This is the pivot on which the steered front wheels of our wrapping robot turn. Heights are from the deck's underside, up positive. Two 6205 bearings sit at 0 to 15 and 60 to 75, with a spacer between their inner rings. A 2 mm shim and a 12 mm lever follow, the lever from 77 to 89. The whole stack must be clamped from above, and the pivot must carry up to 49 N m from the lever without slip.

Below, it is fixed in two steel plates of the steering box, at -17 to -5 and -55 to -47. Their holes and the lever's are cut to suit you. Wheels push up with 2.1 kN; with side force, allow 160 N m of bending at the lower bearing. A 5 mm cable has to run up through the steering axis and bends away at 180. 250 a year.

The pin is welded into the steering box, so I use S355, which welds well and is stronger than plain mild steel. It is turned in one piece, 178 mm long.

The lower part is 32 mm across and passes both plates. Its shoulder at height 0 carries the lower bearing's inner ring. Above it, 25 mm fits both bearings. A 10 mm bore takes the cable; drilled from both ends, each hole is only nine diameters deep. Its two mouths are rounded to 1 mm, because sharp ones would chafe the cable as the steering turns. The hollow section has 1,495 mm³, so 160 N m gives 107 MPa.

Two milled flats, 21 mm apart, drive the lever. They stop at 88.5, just under the lever's top, so the washer presses on the lever and not on the pin. An M20 thread from 93.5 to 119 takes the nut, with a 16.4 mm relief groove below it.

The model, in CadQuery:

```python
"""Kingpin. Here z = 0 is the floor; the deck's underside is at DECK_Z."""

import cadquery as cq

SIDES = (-1, 1)
BEARINGS = {6001: (12, 28, 8), 6004: (20, 42, 12), 6202: (15, 35, 11), 6205: (25, 52, 15)}
DECK_Z = 205
KINGPIN_D = 32
KINGPIN_FOOT = 150
KINGPIN_FLATS = 21
BOSS_H = 75
LEVER_Z = DECK_Z + BOSS_H + 2
LEVER_T = 12


def shaft(*steps, edge=0.5):
    """The profile of a solid shaft from steps (diameter, from z, to z), with a lead-in at both ends."""
    points = [p for d, low, high in steps for p in ((d / 2, low), (d / 2, high))]
    (r0, z0), (r1, z1) = points[0], points[-1]
    return [(0, z0), (r0 - edge, z0), (r0, z0 + edge), *points[1:-1], (r1, z1 - edge), (r1 - edge, z1), (0, z1)]


KINGPIN_THREAD = (LEVER_Z + LEVER_T + 4.5, LEVER_Z + LEVER_T + 30)

seat_top = LEVER_Z + LEVER_T - 0.5
pin = (
    cq.Workplane("XZ")
    .polyline(shaft((KINGPIN_D, KINGPIN_FOOT - 4, DECK_Z), (BEARINGS[6205][0], DECK_Z, seat_top), (16.4, seat_top, KINGPIN_THREAD[0]), (20, *KINGPIN_THREAD), edge=1.5))
    .close()
    .revolve(360, (0, 0, 0), (0, 1, 0))
    .faces(">Z")
    .workplane(origin=(0, 0, KINGPIN_THREAD[1]))
    .hole(10)
    .edges(cq.selectors.RadiusNthSelector(0))
    .fillet(1)  # both mouths of the bore, to spare the cable
)

flats = (
    cq.Workplane("XY", origin=(0, 0, LEVER_Z - 1))
    .pushPoints([(0, s * (KINGPIN_FLATS / 2 + 15) / 2) for s in SIDES])
    .rect(30, 15 - KINGPIN_FLATS / 2)
    .extrude(seat_top - (LEVER_Z - 1))
)

result = pin.cut(flats)
```
